Keep a robot's battery in place when the machine bounces, tips or is carried on its side, and let a technician take the pack out quickly. A cradle below takes the load of a drop.

Heights are from the cradle's floor, x and y from the pack's centre.

- Pack: 168 x 68 x 56 mm, 1.35 kg. Its plug leaves one long side at x -50, is 22 mm wide and 10 mm high, and has its middle at height 33.
- Foam, 3 mm thick, lies under and over the pack, each layer to be squeezed to 2 mm. The same foam at the sides should hardly be squeezed, so that the part lifts off by hand.
- Cradle: M4 studs at x ±98, y ±22. Its side walls are 76 mm apart and 26 mm high.
- The hull's lid is at height 90.
- Dry inside; 100 a year.

The part is a cover that clamps downward and only steadies sideways. One blank of 1.5 mm 5052-H32, laser-cut and bent, is enough, with no welded corners.

The end walls come down from the roof and turn outward as feet with 5.5 mm holes over the studs. From feet to roof it is 60 mm inside, which is the pack's 56 mm plus two foam layers at 2 mm. Tightening the nuts therefore sets the squeeze, and it cannot be overdone. The 5.5 mm holes are too wide for bare M4 nuts: a nut's seat may be only 5.9 mm across, which leaves a ring 0.2 mm wide that digs into the sheet, and less on one side if the stud stands off centre. Each nut therefore has an M4 washer under it, 9 mm across and 0.8 mm thick, which bears on a ring 1.75 mm wide. The washers are loose pieces, fitted with the nuts.

At the sides there is 2.8 mm between pack and sheet. The 3 mm foam is squeezed by only 0.2 mm and does not grip.

The end walls are 68.6 mm wide, to pass between the cradle's walls. Along the pack's long sides the roof turns down into skirts 22 mm deep. They end at height 39.5, above the cradle's walls and 1.5 mm above the plug, so the pack can be unplugged with the box in place.

The model, in OpenSCAD:

```openscad
// Battery box. Upside down: its roof on z = 0, two skirts, two end walls with feet.

$fn = 96;
eps = 0.01;

CLEAR_5 = 5.5;
THIN = 1.5;  // inner sheet work
THIN_R = 1.5;
BATTERY_SIZE = [168, 68, 56];
PAD_FITTED = 2;
BUFFER_FITTED = 2.8;
BOX_L = BATTERY_SIZE[0] + 2 * (BUFFER_FITTED + THIN);
BOX_W = BATTERY_SIZE[1] + 2 * (BUFFER_FITTED + THIN);
BOX_H = BATTERY_SIZE[2] + 2 * PAD_FITTED + THIN;
BOX_SKIRT = 22;
BOX_FOOT = 22;
BOX_CORNER = 4;
BOX_STUDS = [196, 44];

function heading(points, i) = (points[i + 1] - points[i]) / norm(points[i + 1] - points[i]);
function left(v) = [-v[1], v[0]];

// One face of the sheet: the middle line, its square corners rounded to radius m, moved d to its left.
function face(points, m, d) =
    let (last = len(points) - 1)
    [
        points[0] + d * left(heading(points, 0)),
        for (i = [1 : last - 1])
            let (
                a = heading(points, i - 1),
                b = heading(points, i),
                centre = points[i] + m * (b - a),
                radius = m - sign(cross(a, b)) * d
            )
            for (k = [0 : $fn / 4])
                let (q = k * 360 / $fn)
                centre + radius * (sin(q) * a - cos(q) * b),
        points[last] + d * left(heading(points, last - 1))
    ];

// The section of a sheet t thick, bent with inner radius r along a middle line.
module folded(t, r, points) {
    one = face(points, r + t / 2, t / 2);
    other = face(points, r + t / 2, -t / 2);
    polygon(concat(one, [for (i = [len(other) - 1 : -1 : 0]) other[i]]));
}

module grid(size) {
    for (i = [-1, 1], j = [-1, 1])
        translate([i * size[0] / 2, j * size[1] / 2, 0])
            children();
}

end = (BOX_L - THIN) / 2;
skirt = (BOX_W - THIN) / 2;
foot = BOX_L / 2 + BOX_FOOT;
low = THIN / 2;
high = BOX_H - THIN / 2;

difference() {
    union() {
        rotate([90, 0, 0])
            linear_extrude(height = BOX_W - 2 * BOX_CORNER, center = true)
                folded(THIN, THIN_R, [[-foot, high], [-end, high], [-end, low], [end, low], [end, high], [foot, high]]);
        rotate([90, 0, 90])
            linear_extrude(height = BOX_L - 2 * BOX_CORNER, center = true)
                folded(THIN, THIN_R, [[-skirt, BOX_SKIRT], [-skirt, low], [skirt, low], [skirt, BOX_SKIRT]]);
    }
    // wide over the M4 studs: each nut sits on a washer
    grid(BOX_STUDS)
        translate([0, 0, -eps])
            cylinder(h = BOX_H + 2 * eps, r = CLEAR_5 / 2);
}
```
